- Shields the pumps under a spraying drone's nose from ahead and from both sides. 200 a year.
- Datum: frame underside, at the back of the pump carrier, on the centre line; y astern, z up.
- Carrier: 294 mm wide outside. Its shelf closes the bottom at z = -187 and reaches y = -67. Its side flanges have M4 threads at y = -13.5, z = -54 and -158.
- The pumps reach forward to y = -66.5.
- Hoses, 8 mm across, leave sideways above the pumps, centred at z = -22.
- The drone's camera hangs ahead of the box, on the centre line: 88 mm wide, from y = -82 forward to -123, underside at z = -35.
- Comes off forward for pump service, with the hoses left connected.
- Light knocks, stones, spray and hosing down. No load from the rest of the machine.

Three flat sides round a box need only two bends, so this is one laser-cut strip of 1 mm 5052-H32, a grade that folds without cracking, anodised against the chemicals. It carries nothing, and thicker sheet would only add mass at the nose.

The inside is 294 mm wide, so it slides back over the carrier's flanges. Its front stands at y = -70, which leaves 2.5 mm before the pumps. The bends are 1.5 mm inside.

The lower edge is level with the carrier's shelf, which serves as the floor. The upper edge stops at z = -30, 4 mm under the hoses. They pass out over it, so the cover comes off without disconnecting any.

Four 4.5 mm holes in the sides meet the carrier's threads. With screws only at the sides, the front stays plain and the cover pulls straight off. The front's top edge has a shallow notch, 16 mm deep. The camera hangs 5 mm lower than that edge, in the cover's way forward; the notch, 124 mm wide at its foot, passes 11 mm below it.

The model, in CadQuery:

```python
"""Box cover."""

import cadquery as cq

CLEAR = {3: 3.4, 4: 4.5, 5: 5.5}  # clearance holes
BOX_COVER_T = 1
BEND_R = 1.5
BOX_HALF, BOX_DEPTH, BOX_H, BOX_TOP = 147, 70, 187, -30
BOX_NOTCH = (62, 86, 16)  # half widths at foot and top, depth
BOX_SCREWS = [(-13.5, -54), (-13.5, -158)]  # y, z


half = BOX_HALF + BOX_COVER_T
foot, top, depth = BOX_NOTCH
height = BOX_H + BOX_TOP

inside = (
    cq.Workplane("XY", origin=(0, BOX_COVER_T - BOX_DEPTH, -BOX_H))
    .box(2 * BOX_HALF, BOX_DEPTH - BOX_COVER_T, height, centered=(True, False, False))
    .edges("|Z and <Y")
    .fillet(BEND_R)
)
notch = (
    cq.Workplane("XZ")
    .polyline([(foot, BOX_TOP - depth), (top, BOX_TOP), (-top, BOX_TOP), (-foot, BOX_TOP - depth)])
    .close()
    .extrude(BOX_DEPTH)
)
screws = (
    cq.Workplane("YZ", origin=(-half, 0, 0))
    .pushPoints(BOX_SCREWS)
    .circle(CLEAR[4] / 2)
    .extrude(2 * half)
)

sheet = (
    cq.Workplane("XY", origin=(0, -BOX_DEPTH, -BOX_H))
    .box(2 * half, BOX_DEPTH, height, centered=(True, False, False))
    .edges("|Z and <Y")
    .fillet(BEND_R + BOX_COVER_T)
    .cut(inside)
    .cut(notch)
    .cut(screws)
)

result = sheet
```
